- Product: a powered prosthetic hand, 500 a year. This is the last section of its thumb.
- Datum: the thumb's joint; x toward the tip, y out of the thumb's back.
- The body's nose, 4.8 mm wide with a radius of 2.8, enters here on a 2.5 mm pivot. A horn on it must meet this part just past fully open.
- At (−1, −9) one 2.5 mm pivot joins three things: a link, 2 mm thick, in the middle, and two struts, 1.5 mm thick, outside, 10.6 mm apart.
- The link pulls up to 290 N toward the root, while the struts together push about 250 N the other way.
- A soft pad covers the gripping side and is pressed with 10.8 N, 22 mm from the joint.
- The tip ends at x = 30.5; the thumb is about 15 mm wide.
- It is seen and handled, and its mass should be low.

Link and struts pull against each other on one pivot, so I keep their forces close together. The link runs in a slot only 2.4 mm wide. On each side 4 mm of metal carries the pivot out to a face at 5.2 mm, where the struts lie. The pivot then bends over short spans, and the joint itself sees little more than the difference of the two forces.

Above, a wider slot of 5.2 mm takes the body's nose with 0.2 mm to spare on each side. It ends 3.6 mm past the joint's axis, and that end wall is the stop for the horn.

The outside is a rounded thumb end with flanks cut back for the struts. That, with two slots, suits investment casting in A356, aged to T6; both pivot holes are reamed in a jig so that they stay parallel, and the skin is polished and plated. Shallow round pockets give the joint pivot's head and screw flat seats, 6.85 mm from the middle. The flank there lies at about 7.3 mm, so the pivot's head, 1.2 mm high, still stands about 0.7 mm proud, and the screw's, 1.3 mm high, about 0.9 mm. On the gripping side a keel 3 mm wide and 12 long keys the pad.

CAD program (FreeCAD, mm):

```python
"""Thumb tip. The origin is the thumb's root, so the joint lies at (64, 3)."""

import math
import FreeCAD as App
import Part
from FreeCAD import Vector

PIVOT_D = 2.5
STRUT_SLOT_HALF = 1.2
KEEL_HALF = 1.5
THUMB_JOINT = (64, 3)
THUMB_EYE = (63, -6)
THUMB_HALF = 5.2
THUMB_NOSE_HALF = 2.4
TIP_SLOT_END = 3.6
THUMB_STRUT = 1.5
TIP_ROWS = [(59, -8.2, 8.6, 7.4), (66, -9, 8, 7.6), (74, -9.2, 6.2, 7.6), (82, -7.6, 4.6, 7), (88, -5.8, 3.8, 5.8)]
TIP_END, TIP_KEEL = 94.5, (74, 86)
TIP_PAD_LINE = [(69.5, -7.5), (71.5, -3), (76, -0.8), (84, -1.4), (91, -1.2), (98, 0)]


def outline(*corners):
    """A flat face through corners (x, y), or (x, y, radius) where they are rounded."""
    bends = []
    for i, (x, y, *rounded) in enumerate(corners):
        corner = Vector(x, y, 0)
        if not rounded:
            bends.append((corner,))
            continue
        radius = rounded[0]
        before = (Vector(*corners[i - 1][:2], 0) - corner).normalize()
        after = (Vector(*corners[(i + 1) % len(corners)][:2], 0) - corner).normalize()
        half = before.getAngle(after) / 2
        reach = radius / math.tan(half)
        middle = corner + (before + after).normalize() * (radius / math.sin(half) - radius)
        bends.append((corner + before * reach, middle, corner + after * reach))
    edges = []
    for bend, following in zip(bends, bends[1:] + bends[:1]):
        if len(bend) == 3:
            edges.append(Part.Arc(*bend).toShape())
        edges.append(Part.LineSegment(bend[-1], following[0]).toShape())
    return Part.Face(Part.Wire(edges))


def curved(points, *corners):
    """A flat face bounded by a spline through points and straight lines through corners."""
    spline = Part.BSplineCurve()
    spline.interpolate(Points=[Vector(x, y, 0) for x, y in points])
    lines = Part.makePolygon([Vector(x, y, 0) for x, y in (points[-1], *corners, points[0])])
    return Part.Face(Part.Wire([spline.toShape(), *lines.Edges]))


def prism(face, start, end):
    """A face in XY, drawn out from start to end along Z."""
    return face.translated(Vector(0, 0, start)).extrude(Vector(0, 0, end - start))


def box(x, y, z):
    return Part.makeBox(x[1] - x[0], y[1] - y[0], z[1] - z[0], Vector(x[0], y[0], z[0]))


def cross_hole(at, d, half):
    return Part.makeCylinder(d / 2, 2 * half, Vector(*at, -half))


def even(rows, count):
    """Rows at even steps, on curves that pass through the given ones and never overshoot them."""
    steps = [math.hypot(b[0] - a[0], max(abs(v - u) for u, v in zip(a[1:5], b[1:5]))) for a, b in zip(rows, rows[1:])]
    rates = [[(v - u) / h for u, v in zip(a, b)] for a, b, h in zip(rows, rows[1:], steps)]
    slopes = [rates[0], *([2 * p * q / (p + q) if p * q > 0 else 0 for p, q in zip(a, b)] for a, b in zip(rates, rates[1:])), rates[-1]]
    out = []
    for i in range(count):
        s, k = i * sum(steps) / (count - 1), 0
        while k < len(steps) - 1 and s > steps[k]:
            s, k = s - steps[k], k + 1
        t, h = s / steps[k], steps[k]
        out.append(tuple((1 + 2 * t) * (1 - t) ** 2 * a + t * (1 - t) ** 2 * h * p + t * t * (3 - 2 * t) * b + t * t * (t - 1) * h * q
                         for a, b, p, q in zip(rows[k], rows[k + 1], slopes[k], slopes[k + 1])))
    return out


def dome(row, depth, drop=0):
    """Rows that close a limb over depth beyond row, sinking by drop on the way."""
    x, y0, y1, z0, z1 = row
    y, z, out = (y0 + y1) / 2, (z0 + z1) / 2, []
    for f in (0.97, 0.9, 0.8, 0.65, 0.5, 0.35, 0.22, 0.12):
        far = math.sqrt(1 - f * f)
        out.append((x + depth * far, y + (y0 - y) * f + drop * far, y + (y1 - y) * f + drop * far, z + (z0 - z) * f, z + (z1 - z) * f))
    return out


def level(rows):
    """Rows (x, y0, y1, half width) of a limb that is the same on both sides of Z = 0."""
    return [(x, y0, y1, -half, half) for x, y0, y1, half in rows]


def limb(rows, n=2.0, count=22):
    """A smooth solid along X through rows (x, y0, y1, z0, z1). n: 2 an ellipse, 3 a full section."""
    unit = []
    for k in range(24):
        t = math.radians(45 + 15 * k)
        r = (abs(math.cos(t)) ** n + abs(math.sin(t)) ** n) ** (1 / n)
        unit.append((math.cos(t) / r, math.sin(t) / r))
    sections = []
    for x, y0, y1, z0, z1 in even(rows, count):
        points = [Vector(x, (y0 + y1 + a * (y1 - y0)) / 2, (z0 + z1 + b * (z1 - z0)) / 2) for a, b in unit]
        spline = Part.BSplineCurve()
        spline.interpolate(Points=points, PeriodicFlag=True, Parameters=[float(k) for k in range(25)])
        sections.append(Part.Wire([spline.toShape()]))
    return Part.makeLoft(sections, True, False, False, 8)


PIVOT_GRIP = 2 * (THUMB_HALF + 0.1 + THUMB_STRUT) + 0.1


def tip_skin():
    rows = level(TIP_ROWS)
    return limb(rows + dome(rows[-1], TIP_END - rows[-1][0], 0.6), 2.6, 24)


def tip_pad_side():
    return prism(curved(TIP_PAD_LINE, (TIP_PAD_LINE[-1][0], -15), (TIP_PAD_LINE[0][0], -15)), -15, 15)


def tip_keel():
    return prism(outline((TIP_KEEL[0], 0), (TIP_KEEL[0], -5, 1), (TIP_KEEL[1], -3.6, 1), (TIP_KEEL[1], 0)), -KEEL_HALF, KEEL_HALF)


def tip_slot():
    """Room for the body's nose, and under it a narrower one that holds the link's pivot close to the link."""
    nose = box((40, THUMB_JOINT[0] + TIP_SLOT_END), (THUMB_JOINT[1] - 5.2, 14), (-THUMB_NOSE_HALF - 0.2, THUMB_NOSE_HALF + 0.2))
    link = box((40, THUMB_EYE[0] + 3.4), (-14, 0), (-STRUT_SLOT_HALF, STRUT_SLOT_HALF))
    return nose.fuse(link)


TIP_HOLES = [cross_hole(THUMB_JOINT, PIVOT_D, PIVOT_GRIP / 2), cross_hole(THUMB_EYE, PIVOT_D, THUMB_HALF)]


def tip_solid():
    (jx, jy), (ex, ey) = THUMB_JOINT, THUMB_EYE
    tip = tip_skin().cut(tip_pad_side())
    tip = tip.cut(prism(outline((50, 12), (jx - 3, 12), (jx - 4.2, jy, 5), (ex - 2.8, ey + 1, 3), (ex - 2, ey - 6), (50, ey - 6)), -15, 15))
    tip = tip.fuse([tip_keel(), Part.makeCylinder(2.7, 2 * THUMB_HALF, Vector(ex, ey, -THUMB_HALF))]).removeSplitter()
    for side in (-1, 1):
        tip = tip.cut(prism(outline((50, 3), (ex + 3.4, -2.2, 2.5), (ex + 3.4, -14), (50, -14)), *sorted((side * THUMB_HALF, side * 15))))
        tip = tip.cut(Part.makeCylinder(2.5, 5, Vector(jx, jy, side * PIVOT_GRIP / 2), Vector(0, 0, side)))
    return tip


tip = tip_solid().cut(tip_slot())
for hole in TIP_HOLES:
    tip = tip.cut(hole)

result = tip.removeSplitter()
Part.show(result)
```
